- Passes torque from a strain wave gear's cup to the tool of a robot, and runs in the output bearing.
- Datum: the bearing's lower face, up positive.
- Bearing: 50 mm bore, 13 mm wide. Its inner ring must always be clamped from both sides.
- Gear cup above: a boss of 32 mm diameter seats at 17.7 mm, with a 16 mm pilot hole and eight M5 screws of class 12.9 on 24 mm. The thin wall outside the boss flexes and must stay free.
- Collar below, face at 0: 16 mm spigot, 3 mm long, and six M5 screws on 36 mm.
- Housing round it: 68 mm bore above the bearing, up to 19 mm; from there on 53 mm.
- Torque: 24 N m steady, 56 N m peak. The joints must pass 130 N m by friction, in case the tool strikes something.
- Runs in grease. 300 a year.

Friction has to carry 130 N m on a circle of only 12 mm radius. Each of the eight upper screws must then clamp with 130 / (0.012 x 8 x 0.15) = 9 kN. Their threads are short, so the hub is steel: C45, turned from bar in two chuckings.

The journal is 12.6 mm long under a bearing 13 mm wide. The collar therefore presses the inner ring before it could touch the hub. Above, a 58 mm shoulder holds the ring's other side and stays 5 mm clear of the housing's bore and 2.5 mm under its step.

A raised boss of 32 mm, 1.2 mm high, touches the cup only where it is thick. A 3 mm spigot centres the cup, and a 16 mm recess below centres the collar.

Between the two joints there is only 17.3 mm of steel, so the threads from above and below overlap in height. The upper circle is turned by 7.5°, which leaves 1.3 mm between the closest threads.

The model, in build123d:

```python
"""Output hub; z = 0 lies 60 above the bearing's lower face."""

import math
from functools import cache
from build123d import *

PITCH = {3: 0.5, 4: 0.7, 5: 0.8, 6: 1, 8: 1.25, 10: 1.5, 12: 1.75, 16: 2}
TAP_DRILL = {3: 2.5, 4: 3.3, 5: 4.2, 6: 5, 8: 6.8, 10: 8.5, 12: 10.2, 16: 14}
DRILL_POINT = 140
PLAY = 0.04  # off a spigot
LEAD_IN = 0.5
SPLINE_Z = -21
CUP_DEPTH = 21.3
CUP_BORE = 16
CUP_BOSS = 32
CUP_CIRCLE = 24
CUP_SCREWS = 8
CUP_TURN = 7.5  # its screws stand between the collar's
ROLLER, ROLLER_Z = (50, 80, 13), -60
NIP = 0.4  # the collar stands so far off the hub, and always clamps the bearing
COLLAR_CIRCLE = 36
COLLAR_SPIGOT = 16
HUB_RECESS = 4


def polar(r, angle):
    return (r * math.cos(math.radians(angle)), r * math.sin(math.radians(angle)))


def bolt_circle(d, count, start=0):
    return [polar(d / 2, start + 360 * k / count) for k in range(count)]


def near(z, x=0, y=0):
    """A face that looks along +z."""
    return Pos(x, y, z)


def far(z, x=0, y=0):
    """A face that looks along -z; its y runs the other way."""
    return Pos(x, y, z) * Rot(180, 0, 0)


def at(face, points):
    return [face * Pos(*p) for p in points]


@cache
def turned(*outline):
    """The solid that an outline of (radius, z) sweeps about z."""
    with BuildPart() as solid:
        with BuildSketch(Plane.XZ):
            with BuildLine():
                Polyline(*outline, close=True)
            make_face()
        revolve(axis=Axis.Z)
    return solid.part


def disc(d, z0, z1, mode=Mode.ADD):
    add(turned((0, z0), (d / 2, z0), (d / 2, z1), (0, z1)), mode=mode)


def point_length(d, angle=DRILL_POINT):
    return d / 2 / math.tan(math.radians(angle / 2))


def tap(places, size, depth, fine=None):
    """Blind threads, drilled three pitches deeper."""
    r, end = (size - fine if fine else TAP_DRILL[size]) / 2, -depth - 3 * (fine or PITCH[size])
    with Locations(*places):
        add(turned((0, 0), (size / 2, 0), (size / 2, -depth), (r, -depth), (r, end), (0, end - point_length(2 * r))), mode=Mode.SUBTRACT)


def bore(places, d, depth, lead=0):
    """Flat-bottomed bores, with a lead-in chamfer if asked."""
    mouth = ((d / 2 + lead, 0), (d / 2, -lead)) if lead else ((d / 2, 0),)
    with Locations(*places):
        add(turned((0, 0), *mouth, (d / 2, -depth), (0, -depth)), mode=Mode.SUBTRACT)


CUP_Z = SPLINE_Z - CUP_DEPTH
ROLLER_TOP = ROLLER_Z + ROLLER[2]
HUB_LOW = ROLLER_Z + NIP
CUP_HOLES = bolt_circle(CUP_CIRCLE, CUP_SCREWS, CUP_TURN)

with BuildPart() as hub:
    disc(CUP_BORE - PLAY, CUP_Z, CUP_Z + 3)
    disc(CUP_BOSS, CUP_Z - 1.2, CUP_Z)
    disc(ROLLER[0] + 8, ROLLER_TOP, CUP_Z - 1.2)
    disc(ROLLER[0] - 0.01, HUB_LOW, ROLLER_TOP)
    ends = hub.edges().filter_by(GeomType.CIRCLE).group_by(Axis.Z)
    chamfer(ends[0] + ends[-1], LEAD_IN)
    bore([far(HUB_LOW)], COLLAR_SPIGOT, HUB_RECESS, LEAD_IN)
    tap(at(near(CUP_Z), CUP_HOLES), 5, 9)
    tap(at(far(HUB_LOW), bolt_circle(COLLAR_CIRCLE, 6)), 5, 9.5)

result = hub.part
```
